A robot's base has a connector box with a square opening, 192 mm each way with 12 mm corners, closed by a steel plate 232 mm wide and 234 mm high; this part keeps hosed water out between the two. Measured from the centre of opening and plate, M5 screws stand at 107 mm above and below at ±35 and ±106 mm across, and at 36 mm above and below at ±106 mm across. Round each screw lies a washer 10 mm across and 1 mm thick, which sets the gap. The air is at 5 to 55 °C, the plate comes off for service, and 1,500 are needed a year.

The washers fix the gap at 1 mm, so the seal only has to fill it. I take closed-cell foam 1.5 mm thick, which the plate squeezes by a third. It is soft enough not to bow a thin plate between screws that stand about 70 mm apart.

The outline follows the plate, 232 × 234 mm with 6 mm corners, and the window follows the opening. That leaves a frame 20 mm wide at the sides and 21 mm at top and bottom.

The twelve holes are 10.4 mm, so each washer drops in with 0.2 mm all round and the foam never carries the screw's force. At least 4.8 mm of foam remains on both sides of every hole, so water that creeps along a screw still meets a seal. One flat shape with no steps is cut in a single stroke on a steel-rule die.

CAD program (CadQuery, mm):

```python
"""Gasket, flat on z = 0, with x across and y up. The centre of opening and plate lies at x = 0, y = 120."""

import cadquery as cq

GASKET_T = 1.5
GASKET_HOLE = 10.4

BOX_HALF, BOX_TOP = 118, 240
WINDOW_HALF, WINDOW_LOW, WINDOW_HIGH = 96, 24, 216
PLATE_SPOTS = [(y, z) for y in (-106, -35, 35, 106) for z in (13, 84, 156, 227) if abs(y) > WINDOW_HALF or not WINDOW_LOW < z < WINDOW_HIGH]

window = (
    cq.Workplane("XY")
    .center(0, (WINDOW_LOW + WINDOW_HIGH) / 2)
    .rect(2 * WINDOW_HALF, WINDOW_HIGH - WINDOW_LOW)
    .extrude(GASKET_T)
    .edges("|Z")
    .fillet(12)
)

result = (
    cq.Workplane("XY")
    .center(0, BOX_TOP / 2)
    .rect(2 * (BOX_HALF - 2), BOX_TOP - 2 * 3)
    .extrude(GASKET_T)
    .edges("|Z")
    .fillet(6)
    .cut(window)
    .cut(cq.Workplane("XY").pushPoints(PLATE_SPOTS).circle(GASKET_HOLE / 2).extrude(GASKET_T))
)
```
